Blue lamps on a circuit board inside a toy drone have to show through its roof. We need the piece that fills the opening: it passes the light, looks flush from outside and cannot be pushed out or in by a thumb.

Take the roof's outer face as datum. The opening is 23.0 mm long. It is 5.4 mm wide along the middle 16 mm and flares to 7.8 mm near each end, where it closes to a blunt point. These sizes hold at the roof's inner face, 1.6 mm down; the opening widens outward by 6 degrees a side. Round it, the inner face is flat over 25.8 x 10.2 mm. Leads pass inside, so stay within 3.5 mm of the outer face.

The drone flies in dry weather and gets dropped. 300,000 a year.

The piece must be clear and survive drops, so I choose blue polycarbonate, injection moulded in a polished tool.

A raised body follows the opening with about 0.12 mm of gap a side at its foot: 22.8 mm long, 5.2 mm wide at the waist and 7.4 mm at the flares. It is 1.6 mm high, equal to the depth of the opening, so its face ends flush with the roof.

Under it lies a flange of 25 x 9.4 mm, 1.0 mm thick, with 2 mm corners. It reaches 1.0 mm past the flares and 1.1 mm past the ends. That stops the window from coming out through the roof and gives a ledge for glue on the inside, where none shows. The glue takes a thumb's push inward. The flange stays 0.4 mm inside the edges of the flat area. Total depth is 2.6 mm, clear of the leads.

The sides of body and flange have 1 degree of draft, narrowing toward the outer face, with the sizes above kept at the foot of each. Straight sides would drag in the polished tool, most of all where the waist shrinks onto the steel between the flares. The draft takes only 0.03 mm a side off the window's face.

CAD program (FreeCAD, mm):

```python
"""Light window."""

import math
import FreeCAD as App
import Part
from FreeCAD import Vector

WINDOW_PLAN = [(0.3, -11.4), (3.7, -9.3), (2.6, -8.1), (2.6, 8.1), (3.7, 9.3), (0.3, 11.4)]
WINDOW_T, WINDOW_FLANGE = 1.6, (9.4, 25, 1.0)
DRAFT = 1.0  # a side; body and flange both narrow toward the outer face


def tan(degrees):
    return math.tan(math.radians(degrees))


def both(half):
    """A whole plan from its right half."""
    return half + [(-p[0], *p[1:]) for p in reversed(half)]


def outline(corners, z=0, inset=0):
    """The closed line at height z through anticlockwise corners (x, y) or (x, y, radius), moved inward by inset.

    Corners with a radius are convex.
    """
    points, arcs, edges = [Vector(p[0], p[1], z) for p in corners], [], []
    for k, corner in enumerate(corners):
        a = (points[k] - points[k - 1]).normalize()
        b = (points[(k + 1) % len(points)] - points[k]).normalize()
        turn = math.atan2(a.cross(b).z, a.dot(b))
        tip = points[k] + Vector(-a.y - b.y, a.x + b.x, 0) * (inset / (1 + a.dot(b)))
        radius = corner[2] - inset if len(corner) > 2 else 0
        reach = radius * math.tan(abs(turn) / 2)
        middle = tip + (b - a).normalize() * (radius / math.cos(turn / 2) - radius)
        arcs.append((tip - a * reach, middle, tip + b * reach, radius))
    for arc, following in zip(arcs, arcs[1:] + arcs[:1]):
        if arc[3] > 0:
            edges.append(Part.Arc(arc[0], arc[1], arc[2]).toShape())
        edges.append(Part.LineSegment(arc[2], following[0]).toShape())
    return Part.Wire(edges)


def prism(corners, z0, z1, lean):
    """A plan drawn from z0 to z1. It is true at z0, and narrows upward by the angle lean."""
    return Part.makeLoft([outline(corners, z, (z - z0) * tan(lean)) for z in (z0, z1)], True, True)


wide, long, thick = WINDOW_FLANGE
flange = prism(both([(wide / 2, -long / 2, 2), (wide / 2, long / 2, 2)]), -WINDOW_T - thick, -WINDOW_T, DRAFT)
body = prism(both(WINDOW_PLAN), -WINDOW_T, 0, DRAFT)

result = flange.fuse(body)
Part.show(result)
```
